- A small aircraft sits on a launch carriage with its propeller running. This part keeps it from creeping forward, then lets go by itself when the carriage is stopped hard.
- Datum: the pawl's pivot, a 10 mm spacer. Forward and up are positive.
- The aircraft's steel pin, 8 mm thick, stands at (70.3, 19.1).
- Another 10 mm spacer at (−89, −17) can limit the swing.
- A tension spring of 2.2 mm wire is anchored at (−93, −97). It pulls about 110 N with 89 mm between its hook points.
- Propeller thrust is about 60 N; hold nearly twice that.
- The aircraft is loaded by hand, sliding backwards over the pawl.
- Room across: 24 mm between two plates, but at the pin only a 6 mm slot in the aircraft's lug, midway between them. Outdoor grit; 200 a year.

The pawl has to slip at a set force, so its holding face leans 60° to the rail instead of standing square. The spring's eye sits where its line passes 49 mm from the pivot, which gives 5.4 N m. With a friction of 0.15 the face then holds about 115 N.

The nose catches 3.5 mm of the pin's height. A slot in the tail runs on the second spacer and allows about 4° of swing, which drops the nose some 5 mm and clears the pin. The front of the nose slopes at 20°, so sliding the aircraft on takes roughly 25 N at first. As the pawl swings, the slope steepens and the spring stretches, and this grows to about 36 N at the crest, or 55 N with the same friction.

A steel pin rubs over these faces at every launch, and wear would change the holding force. I cut the pawl from 4 mm wear plate of 450 HB and give it zinc flake against rust. The pivot hole is 10.3 mm and the slot 10.4 mm wide, for free movement on the spacers. On the pivot, a loose tube of 14 x 11 mm, 9.8 mm long, on each side of the pawl keeps it near the middle, in line with the lug's slot.

The model, in CadQuery:

```python
"""Pawl. Its nose stands before the front launch pin; the slot in its tail ends its swing on a spacer.

Drawn flat, x forward and y up, from the top rear edge of the launcher's rail; the pivot, the brief's datum, is at (881, 172).
"""

from math import radians, sin, tan
import cadquery as cq

AIRCRAFT_AT, AIRCRAFT_PITCH = (0, 659, 395), 2
LAUNCH_PINS, LAUNCH_PIN = {"rear": (-110, -177), "front": (285, -214)}, (8, 40)
PLATE = 4
CRADLE_TIES = ((556, 180), (792, 155))
PAWL_PIVOT = (881, 172)
PAWL_EYE = (822, 157)
PAWL_SWING = 4
PAWL_CATCH = 3.5
PAWL_FLANKS = (60, 20)
ON_RAIL = cq.Location(cq.Vector(*AIRCRAFT_AT), cq.Vector(1, 0, 0), AIRCRAFT_PITCH)


def spot(frame, *point):
    return (frame * cq.Location(cq.Vector(*point))).toTuple()[0]


def slope(angle):
    return tan(radians(angle))


def bar(a, b, width):
    a, b = cq.Vector(*a), cq.Vector(*b)
    plane = cq.Plane(origin=(a + b) / 2, xDir=b - a, normal=(0, 0, 1))
    return cq.Workplane(plane).slot2D((b - a).Length + width, width).extrude(PLATE)


def launch_pin(name):
    return spot(ON_RAIL, 0, *LAUNCH_PINS[name])[1:]


(y, z), (hold, lead), r = launch_pin("front"), PAWL_FLANKS, LAUNCH_PIN[0] / 2
under, tip = z - r - 0.5, z - r + PAWL_CATCH
on_flank = lambda at: (y + r / sin(radians(hold)) + (at - z) / slope(hold), at)
crest = on_flank(tip)[0] + 1
toe = crest + (tip - under + 1) / slope(lead)
pivot, tail = cq.Vector(*PAWL_PIVOT), cq.Vector(*CRADLE_TIES[1])
slot = [
    spot(cq.Location(pivot, cq.Vector(0, 0, 1), turn), *(tail - pivot).toTuple())[:2]
    for turn in (0.1, PAWL_SWING - 0.1)
]
pawl = (
    cq.Workplane("XY")
    .polyline([
        (pivot.x, pivot.y - 10),
        (toe, under - 8),
        (toe, under - 1),
        (crest, tip),
        on_flank(tip),
        on_flank(under),
        (y - 10, under),
        (pivot.x, pivot.y + 10),
    ])
    .close()
    .extrude(PLATE)
    .union(bar(slot[0], PAWL_PIVOT, 20))
    .union(bar(*slot, 20))
    .cut(bar(*slot, 10.4))
    .pushPoints([PAWL_PIVOT])
    .circle(10.3 / 2)
    .cutThruAll()
    .pushPoints([PAWL_EYE])
    .circle(5 / 2)
    .cutThruAll()
)

result = pawl
```
